This is the left half of the wing of a 1.35 kg hand-thrown electric glider drone without ailerons, so its shape must let the rudder bank the aircraft; 20,000 a year, outdoors, at least 0.16 m² each and as light as possible. Measured out from the centre plane, aft from the root's leading edge and up from the underside, the root is at 30 mm and the tip at 1,000 mm; an 11 mm tube runs from 30 to 350 mm and a 10 mm tube from 300 to 660 mm, both 62 mm aft and 8.7 mm up. A 10 mm carbon joiner runs through the fuselage from wing to wing, and reaches out to 300 mm inside the 11 mm tube. A 24 mm square screw block with an 8 mm boss, 8 mm tall, sits 48 mm out and 135 mm aft, over a fuselage tab that is 14 mm wide at its end; a 3 mm cover closes the underside out to 918 mm, and a 4 g pull-up acts like 28 N at 312 mm from the root.

Out to 660 mm the tubes take the bending, so the foam only has to hold its shape; beyond that it carries the tip by itself. I press it in closed-cell foam of 150 kg/m³. Solid, it would weigh 0.18 m² × 12 mm × 150 = 0.32 kg, so pockets open from below and leave a 3.2 mm upper skin. Ribs 5 and 10 mm thick cross it near 356 and 671 mm, and just over 3 mm of foam stands on each side of the tubes. The cover closes the box.

The chord is 205 mm and the section 9% thick, which puts the tubes well inside. The underside is flat, so cover and screw block seat simply. It stays level to 660 mm, where the straight tube ends, then rises 118 mm on a 550 mm radius. That upswept tip gives the roll that the rudder needs. A ramp under the root, 5 mm long and 2 mm high, leads a drooping wing onto the tab.

CAD program (build123d, mm):

```python
"""Left wing."""

import math
from functools import cache
from build123d import *

DRAFT = 2
GLUE = 0.05
WING_ROOT, HALF_SPAN, CHORD = 30, 1000, 205
WING = [(WING_ROOT, 0, CHORD), (300, 0, CHORD), (480, 2, CHORD), (620, 7, CHORD), (720, 16, CHORD), (800, 30, CHORD),
        (870, 50, 204), (925, 74, 202), (965, 100, 199), (990, 128, 192), (HALF_SPAN, 152, 182)]
CURVE_FROM, CURVE_RADIUS = 660, 550
THICKNESS, TRAILING_EDGE, NOSE_RISE = 0.09, 3, 0.016
AEROFOIL = [(0.8, 0.38), (0.6, 0.72), (0.42, 0.94), (0.28, 1), (0.16, 0.91), (0.07, 0.66), (0.018, 0.34)]
FLAT_FROM = 0.1
SKIN, COVER = 3.2, 3
COVER_EDGE = [(16, WING_ROOT), (18, 480), (27, 680), (45, 800), (64, 865), (84, 918), (166, 918), (170, 865), (178, 680), (178, 66), (116, 66), (116, WING_ROOT)]
SPAR_X, SPAR_Z, JOINER_D, JOINER_LENGTH, SOCKET_D, SOCKET_LENGTH = 62, 8.7, 10, 600, 11, 320
STIFFENER_FROM = JOINER_LENGTH / 2 + 0.3
STIFFENER_LENGTH = 360
WING_POCKETS = [[(19.5, 40), (53, 40), (53, 354), (21, 354)], [(21, 359), (53.5, 359), (53.5, 666), (30, 666), (21.5, 480)],
                [(71, 40), (112, 40), (112, 70), (174, 70), (174, 354), (71, 354)], [(70.5, 359), (174, 359), (174, 666), (70.5, 666)],
                [(30.5, 676), (76, 676), (104, 914), (86.5, 914), (67.5, 863), (48.5, 799)], [(79, 676), (124, 676), (133, 914), (107, 914)],
                [(127, 676), (174, 676), (166, 862), (162, 914), (136, 914)]]
WING_SCREW = (135, 48)
TAB_TIP = 18
ROOT_RAMP = (5, 2)
BLOCK_SIZE = 24
BLOCK_FLANGE = 1.6
BLOCK_BOSS = 8
BLOCK_HEIGHT = 8


def tan(degrees):
    return math.tan(math.radians(degrees))


def between(rows, k, t):
    """The row at fraction t from row k to the next, on curves that never overshoot."""
    steps = spacing(rows)
    rates = [[(v - u) / h for u, v in zip(a, b)] for a, b, h in zip(rows, rows[1:], steps)]
    slopes = [rates[0], *([2 * p * q / (p + q) if p * q > 0 else 0 for p, q in zip(a, b)] for a, b in zip(rates, rates[1:])), rates[-1]]
    return [(1 + 2 * t) * (1 - t) ** 2 * a + t * t * (3 - 2 * t) * b + steps[k] * t * (1 - t) * ((1 - t) * p - t * q)
            for a, b, p, q in zip(rows[k], rows[k + 1], slopes[k], slopes[k + 1])]


def spacing(rows):
    return [math.hypot(b[0] - a[0], b[1] - a[1]) for a, b in zip(rows, rows[1:])]


def even(rows, count):
    """Rows at even steps along the outline, for a fair loft."""
    steps, out = spacing(rows), []
    for i in range(count):
        s, k = i * sum(steps) / (count - 1), 0
        while k < len(steps) - 1 and s > steps[k]:
            s, k = s - steps[k], k + 1
        out.append(between(rows, k, s / steps[k]))
    return out


def curve(points, **how):
    count = len(points) + how.get("periodic", False)
    return Edge.make_spline([Vector(p) for p in points], parameters=list(range(count)), **how)


def grown(points, by):
    """A polygon with every side moved outward."""
    corners = [Vector(p) for p in points]
    turn = math.copysign(1, sum(a.cross(b).Z for a, b in zip(corners, corners[1:] + corners[:1])))
    normals = [(b - a).normalized().cross(Vector(0, 0, turn)) for a, b in zip(corners, corners[1:] + corners[:1])]
    return [p + (m + n) * (by / (1 + m.dot(n))) for p, m, n in zip(corners, normals[-1:] + normals, normals)]


def prism(points, plane, start, end, draft, radius=0, both=False):
    """A polygon raised from start to end along the plane's normal, growing by the draft angle; both: mirrored about start."""
    wires = []
    for z in (2 * start - end, start, end)[not both:]:
        by = abs(z - start) * tan(draft)
        face = Face(Wire.make_polygon([(p.X, p.Y, z) for p in grown(points, by)]))
        wires.append(plane * (face.fillet_2d(radius, face.vertices()) if radius else face).outer_wire())
    return Solid.make_loft(wires, ruled=True)


def span(x0, x1, y0, y1):
    return [(x0, y0), (x1, y0), (x1, y1), (x0, y1)]


def rise(y):
    return CURVE_RADIUS - math.sqrt(CURVE_RADIUS ** 2 - max(y - CURVE_FROM, 0) ** 2)


def mean_line(x):
    """Height over the wing's underside of the line from its trailing edge to its nose."""
    return TRAILING_EDGE / 2 + NOSE_RISE * (CHORD - x)


def aerofoil(y, nose=0, tail=CHORD, by=0.0):
    """The wing's section at y, grown all round by a margin."""
    height, thick = mean_line(nose), THICKNESS * (tail - nose) + TRAILING_EDGE * (1 - (tail - nose) / CHORD) ** 2
    base = lambda u: height * (1 - u / 0.28) ** 2 if u < 0.28 else TRAILING_EDGE * (u - 0.28) / 0.72
    back = [(u, base(u) + (thick - base(u)) * v + by * min(1, 0.5 + 4 * u)) for u, v in AEROFOIL]
    shape = [(1, TRAILING_EDGE + by), *back, (0, height), (0.012, 0.42 * height - 0.6 * by), (0.045, 0.09 * height - 0.95 * by), (FLAT_FROM, -by), (1, -by)]
    points = [Vector(nose - by + u * (tail - nose + 2 * by), y, rise(abs(y)) + z) for u, z in shape]
    ways = [points[1] - points[0], Vector(0.07 * (tail - nose), 0, 0)]
    return Wire([curve(points[:-1], tangents=ways, scale=False), Edge.make_line(points[-2], points[-1]), Edge.make_line(points[-1], points[0])])


@cache
def wing_skin():
    return Solid.make_loft([aerofoil(*row) for row in even(WING, 45)])


def curved_plate(z0, z1, slope=0.0):
    """All that lies between two heights over the wing's underside; slope tilts it nose up."""
    with BuildPart() as plate:
        with BuildSketch(Plane.YZ.offset(-60)) as outline:
            with BuildLine():
                for z in (z0, z1):
                    Line((-20, z), (CURVE_FROM, z))
                    ThreePointArc(*[(y, z + rise(y)) for y in (CURVE_FROM, 900, HALF_SPAN + 60)])
                for y in (-20, HALF_SPAN + 60):
                    Line((y, z0 + rise(y)), (y, z1 + rise(y)))
            make_face()
        extrude(outline.sketch, amount=330, dir=(1, 0, -slope))
    return plate.part.moved(Pos(0, 0, slope * (CHORD + 60)))


def cover_outline(margin):
    return prism([(p.X, p.Y - 2 * margin * (p.Y < WING_ROOT + 1)) for p in grown(COVER_EDGE, margin)], Plane.XY, -5, 60, 0)


def root_trim():
    """Drafts the root face both ways from the mould's parting."""
    parting = Plane((0, 0, mean_line(0)), (1, 0, -NOSE_RISE), (NOSE_RISE, 0, 1))
    return prism(span(-20, CHORD + 20, 0, WING_ROOT + 0.05), parting, 0, 25, 3, both=True)


@cache
def make_right_wing():
    x, y = WING_SCREW
    with BuildPart() as wing:
        add(wing_skin())
        add(root_trim(), mode=Mode.SUBTRACT)
        # Recess for the spar cover, and lightening pockets above it
        add(cover_outline(0.15) & curved_plate(-10, COVER + GLUE), mode=Mode.SUBTRACT)
        for outline in WING_POCKETS:
            add(prism(outline, Plane.XY, -2, 55, -DRAFT) & wing_skin().moved(Pos(0, 0, -SKIN)), mode=Mode.SUBTRACT)
        # Channel for the joiner's socket and the stiffener
        for d, end in ((SOCKET_D, WING_ROOT + SOCKET_LENGTH + 0.2), (JOINER_D, STIFFENER_FROM + STIFFENER_LENGTH + 0.7)):
            radius = d / 2 + GLUE
            with BuildSketch(Plane.XZ.offset(1 - WING_ROOT)):
                with BuildLine():
                    arch = ThreePointArc((SPAR_X - radius, SPAR_Z), (SPAR_X, SPAR_Z + radius), (SPAR_X + radius, SPAR_Z))
                    Polyline(arch @ 1, (SPAR_X + radius + 0.3, 0.5), (SPAR_X - radius - 0.3, 0.5), arch @ 0)
                make_face()
            extrude(amount=WING_ROOT - 1 - end, mode=Mode.SUBTRACT)
        # Lead-in for the fuselage's tab, and seat for the screw block
        length, drop = ROOT_RAMP
        add(Solid.make_loft([Wire.make_polygon([(x - TAB_TIP / 2 - 3, s, -1), (x + TAB_TIP / 2 + 3, s, -1), (x + TAB_TIP / 2 + 2, s, top), (x - TAB_TIP / 2 - 2, s, top)])
                             for s, top in ((WING_ROOT - 1, drop + drop / length), (WING_ROOT + length + 1, -drop / length))], ruled=True), mode=Mode.SUBTRACT)
        half = BLOCK_SIZE / 2 + 0.15
        add(prism(span(x - half, x + half, y - half, y + half), Plane.XY, BLOCK_FLANGE + GLUE, -1, DRAFT, 4), mode=Mode.SUBTRACT)
        with Locations((x, y, 1)):
            Cone(BLOCK_BOSS / 2 + 0.25, BLOCK_BOSS / 2 + GLUE, BLOCK_HEIGHT - 0.8, align=(Align.CENTER, Align.CENTER, Align.MIN), mode=Mode.SUBTRACT)
    return wing.part


part = make_right_wing()
side = -1

with BuildPart() as hand:
    add(part if side > 0 else part.mirror(Plane.XZ))

result = hand.part
```
